We need the lower front cover of a robot's torso, 100 a year. It keeps fingers and knocks off the frame, and must survive a fall onto the foam in front of it.

Datum: the waist axis, X forward, Z up from the torso's zero level. The frame's front face is at x = 63 mm, with M3 threads at y = ±50, z = 60 and 296; screw heads 4 high stand on it elsewhere. The base plate spans x ±60, y ±62, z 10.5 to 26. Packs 114 long in X slide in from both sides, between z = 113 and 315. The rear cover begins at x = -0.3, the upper one at z = 328.3, where it is about 230 wide and reaches x = 80, or 82 on a flat panel 140 wide in its middle. A foam pad, 164 wide, is stuck on from z = 160 upward, its back at x = 82. Drives on the pelvis turn underneath and reach up to z = 3.

At 100 a year a mould for a cover this size doesn't pay, so it is printed from PA12 powder, which also gives the curved skin and the posts in one piece.

The skin is 2 mm thick up to z = 100 and 4 above, and swells from about 172 mm wide at the bottom to the upper cover's width at the seam. It ends 0.3 short of both seam planes. In front, a flat panel 140 wide stands at x = 82 from z = 160 up. It is solid, 4 to 6 mm thick in the middle and more at its edges, and spreads the foam's push in a fall. It is not a firm backing, though: it stands 13 to 15 mm off the frame. With a 2 mm skin all over, and only the upper and lower screwed posts, 236 mm apart, about 1.8 kN would bend it back some 10 mm and bring PA12 to its strength of 48 MPa. A third of the robot's 49 kg, falling 1 m and stopped in 45 mm of foam, pushes with at least 3.7 kN, of which about 2.7 kN lands on this cover. Such a cover would break in that fall, so two things are added. From z = 100 up, the skin is 4 thick instead of 2, thickened inward, from the panel round the corners to the side cutouts; it still clears the frame's edges by over 0.5 mm. And two plain posts, 11 across, reach back to the frame at y = ±50, z = 118, where a shelf backs it. That shortens the span to 178 mm; 2.7 kN then bends the cover with about 52 N m, which on a section modulus of some 2000 mm³ is 26 MPa. A first print must still be dropped on its foam, screwed to the frame, before the rest are made.

Four more posts, 11 across, reach back to the frame. Their screw heads sink to 4 mm from it, so short M3 screws do and no head stands out under the foam.

Each side is cut away up to x = 58, from z = 111 to 316.5, which clears the packs by 1 mm in front. Above each cutout a strip 11 high and 58 long is left, free at its rear end. Plain and 2 thick, it would be too weak to keep fingers out: 1 N there bends it about 5 mm. So it is 4 thick like the skin beside it, and has a lip along its lower edge, 2 thick and reaching 8 to 13 inward, with which 10 N bends it about 1 mm. The lip runs on round the corner to the panel, but reaches only about 4 there, which leaves nearly 2 to the frame's edge. An opening 129 wide in the bottom passes the base plate.

The model, in build123d:

```python
"""Belly shell. The torso's lower front (way 1) or back, open at the sides for the batteries."""

import functools
import math
from bisect import bisect
from itertools import accumulate
from build123d import *

TORSO_UP = 174
COUNTERBORE = {3: 6.2, 4: 8, 5: 9.5, 6: 11}
WAIST_FACE = 192
FRAME_X = 60
FRAME_T = 3
BASE_Z = WAIST_FACE - TORSO_UP
SHELF_Z = (114, 316)
TORSO = [(7, -86, 86, -71, 71, 5, 0), (40, -91, 91, -73, 73, 5, 0), (110, -100, 100, -77, 77, 5, 0), (220, -106, 106, -79, 79, 5, 0), (320, -114, 114, -80, 80, 5, 0),
         (385, -123, 123, -80, 80, 5, 0), (430, -123, 123, -80, 80, 5, 0), (480, -116, 116, -77, 77, 5, 0), (548, -100, 100, -71, 71, 4.4, 0)]
SHELL_WALL, SHELL_SEAM, SHELL_HOLE, PANEL_X = 2, 328, 3.6, 82
BELLY_SCREWS = [(y, z) for y in (-50, 50) for z in (60, 296)]
FALL_WALL, FALL_Z, FALL_POSTS = 4, 100, [(-50, 118), (50, 118)]  # for a fall on the foam: the front's skin, from which height up, and its plain posts
PACK_SCREWS = [(y, z) for y in (-62, 62) for z in (236, 418)]
PUMP_BOX_SCREWS = [(-62, 150), (62, 150)]
PUMP_BOX = (-166, 84, 98, 200)
BATTERY = (114, 82, 193)
ACROSS = {"x": Plane.YZ, "y": Plane.XZ, "z": Plane.XY}
CUT, KEEP = Mode.SUBTRACT, Mode.INTERSECT
CENTRE = [(0, 0)]


def block(u0, u1, v0, v1, radius=0):
    """A rectangle between limits, with rounded corners."""
    with BuildSketch() as sketch:
        with Locations(((u0 + u1) / 2, (v0 + v1) / 2)):
            RectangleRounded(abs(u1 - u0), abs(v1 - v0), radius) if radius else Rectangle(abs(u1 - u0), abs(v1 - v0))
    return sketch.sketch


def discs(d, points=CENTRE):
    with BuildSketch() as sketch:
        with Locations(*points):
            Circle(d / 2)
    return sketch.sketch


def slab(across, start, end, sketch, mode=Mode.ADD):
    """Extrudes a sketch from one coordinate to another, along a named axis or a plane's normal."""
    plane = ACROSS[across] if isinstance(across, str) else across
    way = Vector(0, 1, 0) if plane is ACROSS["y"] else plane.z_dir
    extrude(sketch.moved(Pos(way * start) * plane.location), amount=end - start, dir=way, mode=mode)


def drill(across, start, end, d, points=CENTRE):
    slab(across, start, end, discs(d, points), CUT)


def section(x, y0, y1, z0, z1, n, mid):
    """The outline across X at x. n: 2 an ellipse, 6 nearly square."""
    y, half, edges = (y0 + y1) / 2, (y1 - y0) / 2, []
    for high in (z1 - mid, z0 - mid):
        turns = [k * math.pi / 400 for k in range(401)]
        rise = [abs(math.sin(t)) ** (2 / n) if 0 < k < 400 else 0 for k, t in enumerate(turns)]
        fine = [Vector(x, y + half * math.copysign(abs(math.cos(t)) ** (2 / n), math.cos(t)), mid + high * r) for t, r in zip(turns, rise)]
        run = [0, *accumulate((b - a).length for a, b in zip(fine, fine[1:]))]
        spots = [(bisect(run, s := run[-1] * k / 12) - 1, s) for k in range(1, 12)]
        points = [fine[0], *(fine[i] + (fine[i + 1] - fine[i]) * ((s - run[i]) / (run[i + 1] - run[i])) for i, s in spots), fine[-1]]
        ways = [Vector(0, 0, way * high).normalized() * (run[-1] / 12) for way in (1, -1)]
        edges.append(Edge.make_spline(points, ways, parameters=list(range(13)), scale=False))
    return Wire(edges)


def evened(rows, count):
    """Rows at even steps, on curves that pass through the given ones and never overshoot them."""
    steps = [math.hypot(b[0] - a[0], max(abs(v - u) for u, v in zip(a[1:5], b[1:5]))) for a, b in zip(rows, rows[1:])]
    rates = [[(v - u) / h for u, v in zip(a, b)] for a, b, h in zip(rows, rows[1:], steps)]
    slopes = [rates[0], *([2 * p * q / (p + q) if p * q > 0 else 0 for p, q in zip(a, b)] for a, b in zip(rates, rates[1:])), rates[-1]]
    out = []
    for i in range(count):
        s, k = i * sum(steps) / (count - 1), 0
        while k < len(steps) - 1 and s > steps[k]:
            s, k = s - steps[k], k + 1
        t, h = s / steps[k], steps[k]
        out.append([(1 + 2 * t) * (1 - t) ** 2 * a + t * (1 - t) ** 2 * h * p + t * t * (3 - 2 * t) * b + t * t * (t - 1) * h * q
                    for a, b, p, q in zip(rows[k], rows[k + 1], slopes[k], slopes[k + 1])])
    return out


def body(rows, wall=0, start=None, end=None, at=Plane.XY, count=12):
    """A smooth solid along X through rows (x, y0, y1, z0, z1, n, mid), or with a wall the room inside it. start and end close it with an edge radius."""
    rows = [(r[0], r[1] + wall, r[2] - wall, r[3] + wall, r[4] - wall, r[5], r[6] if len(r) > 6 else (r[3] + r[4]) / 2) for r in rows]
    for way, edge in ((1, start), (-1, end)):
        (x, y0, y1, z0, z1, n, mid), rest = (rows[0], rows[1:]) if way > 0 else (rows[-1], rows[-2::-1])
        radius, x = (edge - wall, x + way * wall) if edge else (0, x - way * bool(wall))
        arc = [(radius * (1 - math.cos(a)), radius * (1 - math.sin(a))) for a in map(math.radians, (20, 38, 55, 72, 90) if edge else (90,))]
        rows = ([(x + way * d, y0 + e, y1 - e, z0 + e, z1 - e, n, mid) for d, e in arc] + rest)[::way]
    return Solid.make_loft([at * section(*r) for r in evened(rows, count)])


@functools.cache
def torso_body(wall=0):
    return body(TORSO, wall, start=5 + wall, end=26 + wall, at=Plane((0, 0, 0), (0, 0, 1), (1, 0, 0)), count=48)


def belly_rooms():
    """The room inside the front's thick skin, and the wider one below FALL_Z and behind the panel."""
    with BuildPart() as thick:
        add(torso_body(FALL_WALL))
        # leaves a lip under the strips above the side cutouts, and round the corners; the cutouts trim it to 2 thick
        slab("z", SHELF_Z[1], SHELF_Z[1] + 2.5, block(-100, 100, -150, 150) - block(-90, 69, -97, 97, 21), CUT)
    with BuildPart() as thin:
        add(torso_body(SHELL_WALL))
        slab("x", -100, 100, block(-150, 150, FALL_Z, 600) - block(-60, 60, 170, 601), CUT)
    return thick.part, thin.part


def shell_posts(way, points, sunk=True, plain=()):
    """Posts from the frame out to the shell, with the screw's hole; plain ones have none."""
    frame = FRAME_X + FRAME_T
    for y, z in [*points, *plain]:
        front, half = next((r[4], r[2]) for r in evened(TORSO, 120) if r[0] >= z)
        slab("x", way * frame, way * (front * (1 - (abs(y) / half) ** 5) ** 0.2 - 1.2), discs(11, [(y, z)]))
    drill("x", way * frame, way * 100, SHELL_HOLE, points)
    if sunk:
        drill("x", way * (frame + 4), way * 100, COUNTERBORE[3], points)


way = 1

with BuildPart() as shell:
    add(torso_body())
    slab("x", way * 60, way * PANEL_X, block(-70, 70, 160 if way > 0 else PUMP_BOX[2], 400, 10))
    for room in belly_rooms() if way > 0 else [torso_body(SHELL_WALL)]:
        add(room, mode=CUT)
    slab("x", way * 0.3, way * 100, block(-150, 150, 0, SHELL_SEAM - 0.3), KEEP)
    slab("z", 0, BASE_Z + 9, block(-FRAME_X - FRAME_T - 0.5, FRAME_X + FRAME_T + 0.5, -64.5, 64.5, 2), CUT)
    slab("y", -150, 150, block(-BATTERY[0] / 2 - 1, BATTERY[0] / 2 + 1, SHELF_Z[0] - 3, SHELF_Z[1] + 0.5, 2), CUT)
    shell_posts(way, BELLY_SCREWS, plain=FALL_POSTS if way > 0 else ())
    if way < 0:
        shell_posts(way, PUMP_BOX_SCREWS + PACK_SCREWS[::2], sunk=False)
        drill("x", -60, -100, 20, [(0, 184)])
        slab("x", -60, -100, block(-14, 14, -10, 72, 8), CUT)  # for the knees' leads

result = shell.part
```
